- What it does: guides the upper journal of a small lead screw in a robot finger's drive, and takes the screw's pull in one direction.
- Housing: an aluminium wall 1.5 mm thick with a 4 mm hole. Behind the wall is a bore of 8.5 mm.
- Screw: a ground steel journal of 3.16 mm, with a collar 5.6 mm across on the side of the large bore. The screw is fitted from that side, and its 3 mm thread has to pass through.
- Pull of the collar towards the wall: about 100 N while turning at up to 1,200 rpm, and 900 N standing still when the finger is knocked.
- Greased once, at assembly.
- 1,200 are needed a year.

Steel must not rub on the aluminium wall, either at the journal or under the collar. A flanged bush covers both. I turn it from phosphor bronze in one chucking, so that the flange is square to the bore.

The flange is 6 mm across and 0.6 mm thick, a little wider than the collar. The loaded ring, from the collar's 5.6 mm down to the 3.6 mm of the bore's chamfer, has 14.5 mm². The knock gives 900 / 14.5 = 62 MPa and normal running 7 MPa, both fair for greased bronze.

The chamfer lets the collar lie flat on that ring. Grinding leaves a small radius where the journal meets the collar, and there is only 0.015 mm of play on each side, so with a sharp edge at the flange the collar would ride on the radius. The bore's edge therefore has a chamfer of 0.2 mm, and I ask the screw's designer to keep the radius to 0.15 mm at most.

The body fills the 1.5 mm wall and is 4.02 mm outside, a press fit in the hole, with a short taper to start it. Pressing closes the bore by about 0.01 mm, so it is made 3.20 mm and ends at 3.19 mm. That leaves the journal 0.03 mm of play in diameter, and the 3 mm thread passes freely.

The model, in FreeCAD:

```python
"""Screw bush. Guides the lead screw's upper journal; its flange, whose face under the collar is at Z = 0, takes the collar's pull towards the wall."""

import FreeCAD as App
import Part
from FreeCAD import Vector

PRESS = 0.02
LEAD_IN = 0.3
NECK_D = 3.19
NECK_EDGE = 0.2  # chamfer that clears the ground radius under the screw's collar, 0.15 at most
ROOF_T = 1.5
SCREW_FLANGE_D = 6
SCREW_FLANGE_T = 0.6
BUSH_D = 4
BUSH_CLOSES = 0.01  # a bush is bored this much over size, and closes by as much when it is pressed in


def turned(*profile):
    """A solid of revolution about Z from (diameter, z) corners."""
    points = [Vector(d / 2, 0, z) for d, z in profile]
    face = Part.Face(Part.makePolygon(points + points[:1]))
    return face.revolve(Vector(0, 0, 0), Vector(0, 0, 1), 360)


def bush(bore, d, length, flange=None, edge=0):
    """The profile of a bronze bush, with a taper at the end that is pressed in first; a flange is given by diameter and thickness, and edge chamfers the bore at Z = 0."""
    foot = [(d + PRESS, flange[1]), flange, (flange[0], 0)] if flange else [(d + PRESS, 0)]
    mouth = [(bore + BUSH_CLOSES + 2 * edge, 0), (bore + BUSH_CLOSES, edge)] if edge else [(bore + BUSH_CLOSES, 0)]
    return [(d - 0.2, length), (d + PRESS, length - LEAD_IN), *foot, *mouth, (bore + BUSH_CLOSES, length)]


result = turned(*bush(NECK_D, BUSH_D, SCREW_FLANGE_T + ROOF_T, (SCREW_FLANGE_D, SCREW_FLANGE_T), NECK_EDGE))
Part.show(result)
```
